At each end of a sheet folder's clamping beam, a link pulls the beam down. This piece is the pivot between them, and it also sets how hard the clamp grips.

Datum: the outer face of the beam's end plate, measured outboard.
- End plate: 12 mm thick, with a reamed 20 mm hole; a nut fits on its inner side.
- Link eye: a greased bronze bush of 20 mm bore, from 17 to 43 mm. It needs 0.5 mm of end play on each side.
- A 38 mm washer, held by an M10 bolt, keeps the link on.
- Pull: 9.2 kN, square to the pivot. The link rocks at every clamping.
- The eye's height must be adjustable by at least 2 mm up and down, in steps of a few tenths, with spanners and without taking anything apart. It must then stay put.
- Two per machine, 600 a year.

Fine adjustment and a firm lock suggest a journal turned off centre. With an offset of 3 mm, set level, the eye moves up to 3 mm either way, and 5 degrees of turn gives 0.26 mm.

The piece is turned from C45 hexagon bar, 36 mm across flats. The hexagon stays as a shoulder from 0 to 16.5 mm: it seats on the plate, takes the spanner and leaves the link its play. Behind it are a 9 mm plain shank, which locates in the 12 mm plate, and an M20 × 1.5 thread up to 33 mm for the nut.

The journal is 19.96 mm in diameter and ends at 43.5 mm, so the washer seats on it and not on the link. At the shoulder the pull acts 13.5 mm out: 124 N m, or about 175 MPa in the undercut. At the plate it gives 276 N m, which the wide hexagon carries while the nut is tight.

The journal is turned in off-centre jaws, then hardened and ground.

The model, in OpenSCAD:

```openscad
// Eccentric. Turned by its hexagon to set the grip, then locked by its nut; z = 0 is the end plate's outer face.

$fn = 96;
eps = 0.01;

JOURNAL_D = 19.96;
END_PLAY = 0.5;
PIN_CHAMFER = 1;
PITCH = 1.5;
TAP_DRILL = 8.5;
DRILL_POINT = 118;
UNDERCUT = [1.15, 3.8, 30];  // depth, width, slope
RELIEF = [0.3, 2.5, 15];
UNDERCUT_R = 0.8;
END_PLATE_U = -10;
ECCENTRICITY = 3;
ECCENTRIC_AF = 36;
ECCENTRIC_THREAD = 20;
ECCENTRIC_STEM_LENGTH = 33;
ECCENTRIC_TAP_DEPTH = 16;
LINK_U = 33;
LINK_T = 16;
BOSS_T = 10;
LINK_THREAD = 10;
LINK_HUB = LINK_T + BOSS_T;
ECCENTRIC_SHANK = 9;
SHANK_PLAY = 0.04;
ECCENTRIC_SHOULDER = LINK_U - LINK_HUB - END_PLAY - END_PLATE_U;
ECCENTRIC_END = LINK_U + END_PLAY - END_PLATE_U;
HEX_FACE = 0.95;  // the round face of a hexagon, as a share of its width across flats

// A hexagon with its corners turned off at 30 degrees at the lower end, down to a round face.
module hexagon(across, height) {
    face = HEX_FACE * across / 2;
    intersection() {
        cylinder(h = height, d = across / cos(30), $fn = 6);
        cylinder(h = height, r1 = face, r2 = face + height / tan(30));
    }
}

// One step of a turned pin along z: undercut at its shoulder, and chamfered by lead at its end.
// The pin stands out from the shoulder toward +z (way 1) or -z.
module stepped(d, shoulder, end, form, lead = 0) {
    way = end > shoulder ? 1 : -1;
    depth = form[0];
    width = form[1];
    slope = form[2];
    root = d / 2 - depth;
    tip = lead > 0 ? [[d / 2, end - way * lead], [d / 2 - lead, end]] : [[d / 2, end]];
    rotate_extrude()
        polygon(concat(
            [[0, shoulder - way * eps], [root + UNDERCUT_R, shoulder - way * eps]],
            [for (a = [90:-7.5:0])
                [root + UNDERCUT_R * (1 - cos(a)), shoulder + way * UNDERCUT_R * (1 - sin(a))]],
            [[root, shoulder + way * (width - depth / tan(slope))],
             [d / 2, shoulder + way * width]],
            tip,
            [[0, end]]
        ));
}

// An outside thread, chamfered to its root.
module stem(d, shoulder, end) {
    stepped(d, shoulder, end, UNDERCUT, UNDERCUT[0]);
}

module journal(shoulder, end) {
    stepped(JOURNAL_D, shoulder, end, RELIEF, PIN_CHAMFER);
}

// Below z = 0: a plain shank that fits a reamed hole, then a fine thread for the nut.
module fitted_stem(d, shank, length) {
    stepped(d - SHANK_PLAY, 0, -shank, RELIEF);
    stem(d, -shank, -length);
}

// A tapped hole from z = 0 downward, with the rest of its drilling.
module blind_thread(d, depth) {
    core = TAP_DRILL / 2;
    floor_z = -(depth + 3 * PITCH);
    rotate_extrude()
        polygon([
            [0, eps], [d / 2, eps], [d / 2, -depth], [core, -depth],
            [core, floor_z], [0, floor_z - core / tan(DRILL_POINT / 2)]
        ]);
}

difference() {
    union() {
        hexagon(ECCENTRIC_AF, ECCENTRIC_SHOULDER);
        fitted_stem(ECCENTRIC_THREAD, ECCENTRIC_SHANK, ECCENTRIC_STEM_LENGTH);
        translate([ECCENTRICITY, 0, 0])
            journal(ECCENTRIC_SHOULDER, ECCENTRIC_END);
    }
    translate([ECCENTRICITY, 0, ECCENTRIC_END])
        blind_thread(LINK_THREAD, ECCENTRIC_TAP_DEPTH);
}
```
